Position: a robot figure's left side, from the waist up to mid-trunk and round to the back. The part is a white cover over a dark body.

Axes: x to the left and y backward from the trunk's axis; heights from the floor.

1. Skin: half width 159 and back 112 mm at height 1,065; 154 and 111 at 1,140. The rear corner is nearly square.
2. Neighbours: the belly side panel ends at y = -28, and at least 8 mm of dark body should show behind it. The back's middle panel ends at x = 58. The next flank panel starts at 1,190.2.
3. The dark body starts at 1,008 and lies 4.5 mm under the skin.
4. M4 threaded bosses, faces 3.9 mm under the skin: on the side at y = 8, height 1,085, and y = 62, heights 1,072 and 1,086; on the back at x = 75, height 1,178.
5. Hand contact only. Three a year, one per figure.

One piece wraps the rear corner, so no seam falls on the sharpest bend. It is printed in resin, which keeps the edges clean, then sanded and painted white.

It runs from 1,062 to 1,189.8, which leaves a 0.4 mm line to the panel above. Its front edge slopes from y = -18 at the bottom to about -12 at the top, so 10 mm or more of dark body shows in front. At the back it stops at x = 62, 4 mm from the middle panel.

The front and rear edges are cut square to the skin.

The wall is 3 mm. Pads at the four bosses thicken it inward to 3.9 mm, and each screw head gets a flat seat in the curved skin.

The model, in CadQuery:

```python
"""Flank lower panel left."""

import math
from itertools import pairwise
import cadquery as cq

SHELL = 3
CORE_GAP = 1.5
CORE = SHELL + CORE_GAP  # depths under the white skin
SEAM = 0.8
CORNER_R = 2.5
SEAT_D, SEAT_DEEP, PAD_D, PAD_DEEP = 8.6, 0.6, 9.4, 3.9
CLEAR = {4: 4.5, 5: 5.5, 6: 6.6, 8: 9, 10: 11}  # ISO 273 medium
FAR = 400
WEB = 4
TORSO = ((1000, -146, 146, -119, 106, 10, 2.3, 3.4), (1030, -156, 156, -128, 111, 10, 2.3, 3.6), (1065, -159, 159, -130, 112, 10, 2.3, 3.6),
         (1140, -154, 154, -132, 111, 14, 2.3, 3.7), (1240, -153, 153, -132, 112, 14, 2.3, 3.7), (1310, -158, 158, -133, 113, 10, 2.7, 3.4),
         (1385, -162, 162, -132, 113, 8, 2.8, 3.0), (1425, -166, 166, -125, 112, 10, 2.6, 2.7), (1462, -186, 186, -113, 108, 15, 2.15, 2.3),
         (1497, -208, 208, -96, 101, 18, 2.05, 2.1), (1526, -206, 206, -77, 89, 20, 2.0, 2.0), (1547, -184, 184, -66, 80, 25, 1.95, 2.1),
         (1564, -140, 140, -57, 72, 26, 1.8, 2.1), (1574, -88, 88, -53, 67, 20, 1.8, 2.1), (1587, -63, 63, -51, 63, 14, 1.9, 2.1),
         (1608, -53, 53, -53, 57, 6, 2.0, 2.0))
TORSO_Z = 1008
LUMBAR_W = 116
FLANK = ((-18, 1062), (FAR, 1062), (FAR, 1306), (48, 1306), (37, 1272), (6, 1254), (4, 1236), (-12, 1200))
FLANK_SEAM_Z = 1190


def behind(*places):
    return [((x, 0, z), (0, 1, 0)) for x, z in places]


def at_side(*places):
    return [((0, y, z), (1, 0, 0)) for y, z in places]


SCREWS = at_side((8, 1085), (62, 1072), (62, 1086)) + behind((75, 1178))


def eased(rows, step):
    """Rows at even steps along the surface, on curves that pass through the given rows without overshoot."""
    spans = [math.hypot(b[0] - a[0], max(abs(v - u) for u, v in zip(a[1:5], b[1:5]))) for a, b in pairwise(rows)]
    rates = [[(v - u) / h for u, v in zip(a, b)] for (a, b), h in zip(pairwise(rows), spans)]
    slopes = [rates[0], *([2 * p * q / (p + q) if p * q > 0 else 0 for p, q in zip(a, b)] for a, b in pairwise(rates)), rates[-1]]
    count, out = max(round(sum(spans) / step), 12), []
    for i in range(count + 1):
        s, k = i * sum(spans) / count, 0
        while k < len(spans) - 1 and s > spans[k]:
            s, k = s - spans[k], k + 1
        t, h = s / spans[k], spans[k]
        out.append([(1 + 2 * t) * (1 - t) ** 2 * a + t * (1 - t) ** 2 * h * p + t * t * (3 - 2 * t) * b + t * t * (t - 1) * h * q
                    for a, b, p, q in zip(rows[k], rows[k + 1], slopes[k], slopes[k + 1])])
    for _ in range(2):
        out = [out[0], *([(p + 2 * q + r) / 4 for p, q, r in zip(*three)] for three in zip(out, out[1:], out[2:])), out[-1]]
    return out


def ring(row, angles):
    """Points round one row; angles count from the front toward +x."""
    z, x0, x1, front, back, widest, n_front, n_back = row
    points = []
    for angle in angles:
        s, c = math.sin(math.radians(angle)), math.cos(math.radians(angle))
        depth, n = (widest - front, n_front) if c > 0 else (back - widest, n_back)
        size = (abs(s) ** n + abs(c) ** n) ** (-1 / n)
        points.append(cq.Vector((x0 + x1) / 2 + (x1 - x0) / 2 * s * size, widest - depth * c * size, z))
    return points


def form(rows, step=10, count=48):
    """The smooth skin through the rows."""
    rings = [ring(row, [180 + 360 * k / count for k in range(count)]) for row in eased(rows, step)]
    return cq.Face.makeSplineApprox([[*points, points[0]] for points in rings], tol=0.04, minDeg=3, maxDeg=3)


def square_cut_skin(wall, region):
    """The white shell of a form, within the region, with every edge square to the surface where an outline crosses it at a slant."""
    patch = wall.intersect(region.val()).clean().Faces()[0]
    inward = -math.copysign(SHELL, patch.normalAt().x)
    return cq.Workplane(obj=cq.Solid.makeSolid(patch.thicken(inward).Shells()[0]))


def on_skin(wall, panel, rays):
    """A plane where each ray leaves the panel, its z pointing outward."""
    found = []
    for origin, way in rays:
        origin, way = cq.Vector(origin), cq.Vector(way)
        inside = cq.Edge.makeLine(origin, origin + way * FAR).intersect(panel.val())
        point = max((v.Center() for v in inside.Vertices()), key=lambda p: p.dot(way))
        normal = wall.normalAt(point)
        found.append(cq.Plane(origin=point, normal=normal * math.copysign(1, normal.dot(way))))
    return found


def screw_seats(panel, places):
    """A pad inside, a flat seat outside and a clearance hole for each screw."""
    for spot in places:
        pad = cq.Workplane(spot).workplane(offset=-PAD_DEEP).circle(PAD_D / 2).extrude(PAD_DEEP - SHELL / 2 - SEAT_DEEP)
        panel = panel.union(pad)
    for spot in places:
        hole = cq.Workplane(spot).workplane(offset=-CORE).circle(CLEAR[4] / 2).extrude(2 * CORE)
        seat = cq.Workplane(spot).workplane(offset=-SEAT_DEEP).circle(SEAT_D / 2).extrude(CORE + SEAT_DEEP)
        panel = panel.cut(hole).cut(seat)
    return panel


def make_flank_lower_panel_left():
    wall = form(TORSO)
    start = LUMBAR_W / 2 + WEB
    region = (
        cq.Workplane("YZ")
        .workplane(offset=start)
        .polyline(FLANK)
        .close()
        .extrude(FAR - start)
        .edges("|X")
        .fillet(CORNER_R)
    )
    tier = cq.Workplane("XY", origin=(0, 0, TORSO_Z)).box(
        2 * FAR, 2 * FAR, FLANK_SEAM_Z - SEAM / 4 - TORSO_Z, centered=(True, True, False)
    )
    panel = square_cut_skin(wall, region).intersect(tier)
    return screw_seats(panel, on_skin(wall, panel, SCREWS))


result = make_flank_lower_panel_left()
```
